- Job: support two bevel pinions close behind their teeth, so that the gearmotors' own bearings are relieved.
- Datum: the rear face of a 6 mm bulkhead, midway between the motor axes, which lie 16.5 mm to each side.
- Around each axis the bulkhead has an 18 mm hole. The motor's spigot fills its front 1.5 mm; an 8 mm shaft passes through.
- Motor screw heads lie flush in the datum face. M3 threads for this part lie 12 mm above and below the datum.
- Each pinion has a 17 × 26 × 5 bearing, whose front face is 2 mm behind the datum.
- The surrounding pocket is 62 × 34 mm with 8.5 mm corners. Driven gears turn from 8.6 mm behind the datum.
- Each pinion's teeth give 570 N up or down, 150 N toward the middle and 150 N forward.
- 150 are needed yearly.

Both bearings must line up with the motors, so the carrier locates in the same holes as they do. Two pilots of 17.96 mm reach 3 mm into the bulkhead, clear of the motors' spigots.

One 6.5 mm plate of 6061 holds both seats, and stays 2.1 mm short of the driven gears. It is milled, since the two seats and the pilots must agree. Each seat is 26.01 mm, a sliding fit, and 4.5 mm deep. Its floor takes the forward thrust through the outer ring, and a 22 mm relief keeps the inner ring free.

The teeth's middle lies 6.9 mm behind the bearing's, and the motor's front bearing is taken to lie 14.5 mm ahead of it. So the 570 N load each seat with 570 × 21.4 / 14.5 = 840 N up or down. The walls above and below each seat are 3.8 mm and take this, as it presses the 26 × 4.5 mm seat with only 7 MPa. At the outer ends only 1.3 mm is left, but the teeth push away from there, toward the 7 mm between the seats. Two countersunk M3 screws hold the plate.

The part in build123d (millimetres):

```python
"""Pinion carrier. Holds a bearing close behind each mitre pinion's teeth; its pilots share the motors' holes.

x points rearward and z up; the datum, on the bulkhead's rear face, is at (98, 0, 0).
"""

from math import cos, radians, sin
from build123d import *

SIDES = (-1, 1)  # left, right; the crawler faces -x
LEAD_IN = 0.5
PLAY = 0.04  # running and slip fits, off the shaft
SLIP = 0.01  # an H7 seat, into which a bearing's standing ring slides
CLEARANCE = {1.6: 1.8, 2: 2.4, 2.5: 2.9, 3: 3.4, 4: 4.5, 5: 5.5}
SUNK_HEAD = 2.24  # ISO 10642, head over thread
KEY_L = 10


def ring(radius, angles):
    return [(radius * cos(radians(a)), radius * sin(radians(a))) for a in angles]


AXLE_PITCH = 120
BULKHEAD = 92
BULKHEAD_T = 6
TAIL_R = 8.5
TAIL_W = 62
TAIL_H = 34
DRIVE_MOTOR_Y = 16.5
MOTOR_AXES = [(s * DRIVE_MOTOR_Y, 0) for s in SIDES]
MITRE_BORE = 8
MITRE_BACK = 20
MITRE_BEARING_D = 26
CARRIER_X, CARRIER_T, CARRIER_PILOT, CARRIER_SCREWS = BULKHEAD + BULKHEAD_T, 6.5, 3, [(0, -12), (0, 12)]
MITRE_KEY_AT = MITRE_BACK - 0.5 - KEY_L
DRIVE_MOTOR = dict(d=32, length=115, pilot=18, shaft=MITRE_BORE, out=20, screws=ring(13, range(45, 360, 90)), thread=3, key_at=AXLE_PITCH - BULKHEAD - MITRE_KEY_AT - KEY_L)
WAYS = {"+X": (1, 0, 0), "-X": (-1, 0, 0), "+Y": (0, 1, 0), "-Y": (0, -1, 0), "+Z": (0, 0, 1), "-Z": (0, 0, -1)}
DOWN = (Align.CENTER, Align.CENTER, Align.MAX)
CENTRE = [(0, 0)]


def at_x(x):
    return Plane.YZ.offset(x)


def spots(way, level, points=CENTRE):
    """Places on the face that looks along way; points give the other two coordinates."""
    k = "XYZ".index(way[1])
    return [Location(Plane((*p[:k], level, *p[k:]), x_dir=(0, 0, 1) if k == 0 else (1, 0, 0), z_dir=WAYS[way])) for p in points]


def holes(places, d, depth):
    with Locations(*places):
        Cylinder(d / 2, depth, align=DOWN, mode=Mode.SUBTRACT)


def mouths(places, d, size=LEAD_IN):
    with Locations(*places):
        Cone(d / 2, d / 2 + size, size, align=DOWN, mode=Mode.SUBTRACT)


def seats(places, d, depth, lead_in=LEAD_IN):
    holes(places, d, depth)
    mouths(places, d, lead_in)


def countersunk(places, thread, depth, d=None):
    d = d or CLEARANCE[thread]
    seats(places, d, depth, (SUNK_HEAD * thread - d) / 2)


def oblong(u0, u1, v0, v1, radius=0):
    """A rectangle between its edges."""
    with BuildSketch() as shape:
        with Locations(((u0 + u1) / 2, (v0 + v1) / 2)):
            RectangleRounded(u1 - u0, v1 - v0, radius) if radius else Rectangle(u1 - u0, v1 - v0)
    return shape.sketch


def raised(plane, sketch, amount, mode=Mode.ADD):
    extrude(plane * sketch, amount, dir=plane.z_dir, mode=mode)


rear, seat = spots("+X", CARRIER_X + CARRIER_T, MOTOR_AXES), CARRIER_X + CARRIER_T - AXLE_PITCH + MITRE_BACK
with BuildPart() as part:
    raised(at_x(CARRIER_X), oblong(-TAIL_W / 2 + 0.2, TAIL_W / 2 - 0.2, -TAIL_H / 2 + 0.2, TAIL_H / 2 - 0.2, TAIL_R), CARRIER_T)
    with BuildSketch(at_x(CARRIER_X)):
        with Locations(*MOTOR_AXES):
            Circle((DRIVE_MOTOR["pilot"] - PLAY) / 2)
    extrude(amount=-CARRIER_PILOT)
    chamfer(part.edges().group_by(Axis.X)[0], LEAD_IN)
    seats(rear, MITRE_BEARING_D + SLIP, seat, 0.3)
    holes(rear, MITRE_BEARING_D - 4, seat + 0.5)
    holes(rear, 12, CARRIER_T + CARRIER_PILOT)
    countersunk(spots("+X", CARRIER_X + CARRIER_T, CARRIER_SCREWS), 3, CARRIER_T)

result = part.part
```
